A toy car senses furniture by its own reflected infrared light. Emitters and receiver share a circuit board close behind a dark window, so stray light between them must be stopped. Origin: the receiver's centre on the board's front face; x across, y up, z forward.

- Receiver: 4 x 5 mm, 4 high, with soldered legs reaching x = ±3.3.
- It may see only light that comes through the window. The window's inner face is 9 mm ahead at the centre and curves back to the sides. The window ends at y = -1.9; below that the shell's wall stands 0.2 mm further in than the window's curve.
- Two emitters at x = ±6.3: flange 3.8 across, legs 2.54 apart along x. They must aim 12 degrees outward, left and right.
- Board: 1 mm thick, with 1.4 mm holes at x = ±9.9.
- Block 940 nm.
- It is placed by hand before the emitters are soldered, and must survive knocks.
- 200,000 a year.

Light leaks most easily along the back of the window, so the receiver gets its own tunnel that reaches almost to it. The front end follows the window's curve 0.25 mm behind it; touching would risk rattle. Below the window, though, the same curve would clear the shell's wall by only 0.05 mm, which moulding scatter can use up. From y = -1.7 down, the front end therefore stands back another 0.2 mm. The tunnel is 5.6 mm square inside, just enough for the receiver, with 1.1 mm walls.

The same piece aims the emitters. On each side a seat 4.4 mm across is cut off at 12 degrees, so the emitter's flange sets the angle and nobody has to judge it. A slot in each seat passes the two legs.

A foot 1 mm thick joins tunnel and seats. Two 1.3 mm pegs locate it in the board's holes, and a relief 0.5 mm deep clears the receiver's soldered legs. The pegs are loose in their holes, so a drop of glue on their ends, behind the board, holds the piece against knocks.

The foot also closes the ends of the relief, so it is 5.4 mm wide where the relief is 3.8. A foot of 3.4 mm would hold the pegs just as well, but it would leave a slit 0.2 mm wide at each of four corners, behind a skin of 0.05 mm that won't fill in the mould, and the emitters' stray light would get in there.

I mould it in black PC, with a pigment that blocks 940 nm, since many black plastics pass infrared. All openings run along z, so the tool needs no slides.

The model, in CadQuery:

```python
"""Baffle. A tunnel from the receiver to the window, so that it sees only what comes back; slanted seats beside it aim the emitters left and right."""

import math
import cadquery as cq

DRAFT = 0.6
LEAD_IN = 0.3
NOSE_X = -31.5
BODY_R, FLANK_R, FLANK_Y, CROWN_FULLNESS = 22.3, 12.6, 20.4, 2.25
WALL = 1.4
BOARD_T = 1
MAIN_X = -43.2
MAIN_Z = 1.3
EYE_PITCH, EYE_V, EYE_SPLAY, EYE_LEGS, EYE_TUNNEL = 6.3, 2.8, 12, 2.54, 5.6
BAFFLE_PEG_U, BAFFLE_PEG_D, BAFFLE_WALL, BAFFLE_FOOT = 9.9, 1.4, 1.1, 1.5


def lean(height, angle=DRAFT):
    return abs(height) * math.tan(math.radians(angle))


def rib(x0, x1, y0, y1, root, tip):
    """A drafted rib or slot along z, with these sizes at its tip."""
    way, more = math.copysign(1, tip - root), 2 * lean(tip - root)
    foot = cq.Plane(((x0 + x1) / 2, (y0 + y1) / 2, root), (1, 0, 0), (0, 0, way))
    return (
        cq.Workplane(foot)
        .rect(abs(x1 - x0) + more, abs(y1 - y0) + more)
        .extrude(abs(tip - root), taper=DRAFT)
    )


def oval(x, y, length, width, root, tip):
    """A drafted round-ended pad or slot up along z, with these sizes at its tip."""
    more = 2 * lean(tip - root)
    return (
        cq.Workplane("XY", origin=(x, y, root))
        .slot2D(length + more, width + more)
        .extrude(tip - root, taper=DRAFT)
    )


def crown_points(inset):
    """The body's section from flank to flank as (y, radius): a full ellipse, or the curve that lies inset under it."""
    n = CROWN_FULLNESS
    half = FLANK_Y / (1 - (FLANK_R / BODY_R) ** n) ** (1 / n)
    points = []
    for y in (FLANK_Y * share for share in (0, 0.3, 0.57, 0.78, 0.91, 1)):
        r = BODY_R * (1 - (y / half) ** n) ** (1 / n)
        ny, nr = (y / half) ** (n - 1) / half, (r / BODY_R) ** (n - 1) / BODY_R
        size = math.hypot(ny, nr)
        points.append((y - inset * ny / size, r - inset * nr / size))
    return [(-y, r) for y, r in points[:0:-1]] + points


def skin(inset=0.0):
    """The round nose of the body, or the form that lies inset under it, as the baffle sees it."""
    points = crown_points(inset)
    return (
        cq.Workplane("XY", origin=(0, -MAIN_Z - EYE_V, MAIN_X - NOSE_X))
        .moveTo(*points[0])
        .spline(points[1:], includeCurrent=True)
        .lineTo(points[-1][0], 0)
        .lineTo(points[0][0], 0)
        .close()
        .revolve(180, (0, 0, 0), (1, 0, 0))
    )


inside, outside = EYE_TUNNEL / 2, EYE_TUNNEL / 2 + BAFFLE_WALL
shell_inside = skin(WALL + 0.05)

above_seat = (
    cq.Workplane("XY")
    .box(10, 10, 5, centered=(True, True, False))
    .rotate((0, 0, 0), (0, 1, 0), EYE_SPLAY)
    .translate((0, 0, BAFFLE_FOOT))
)
seat = (
    cq.Workplane("XY")
    .circle(4.4 / 2 + lean(2 * BAFFLE_FOOT))
    .extrude(2 * BAFFLE_FOOT, taper=DRAFT)
    .cut(above_seat)
    .translate((EYE_PITCH, 0, 0))
)

# below the window the shell's wall stands 0.2 further in, and so does the tunnel's end
step = rib(-5, 5, -5, -1.7, 10, 8).cut(shell_inside.translate((0, 0, -0.2)))

baffle = (
    rib(-outside, outside, -outside, outside, 0, 10)
    .union(oval(0, 0, 2 * BAFFLE_PEG_U + 2.6, 5.4, 0, BAFFLE_FOOT - 0.5))  # wider than the legs' relief, whose ends it closes
    .union(seat)
    .union(seat.rotate((0, 0, 0), (0, 0, 1), 180))
    .cut(rib(-inside, inside, -inside, inside, 0, 10))
    .cut(rib(-outside - 0.05, outside + 0.05, -1.9, 1.9, 0, 0.5))  # clears the receiver's soldered legs
)
for side in (-1, 1):
    baffle = baffle.cut(oval(side * EYE_PITCH, 0, EYE_LEGS + 0.9, 1, 0, 2 * BAFFLE_FOOT))
baffle = baffle.intersect(shell_inside).cut(step)

pegs = (
    cq.Workplane("XY", origin=(0, 0, -BOARD_T - 0.4))
    .pushPoints([(-BAFFLE_PEG_U, 0), (BAFFLE_PEG_U, 0)])
    .circle(BAFFLE_PEG_D / 2 - 0.05)
    .extrude(BOARD_T + 0.4)
)
baffle = baffle.union(pegs).faces("<Z").edges().chamfer(LEAD_IN)

result = baffle
```
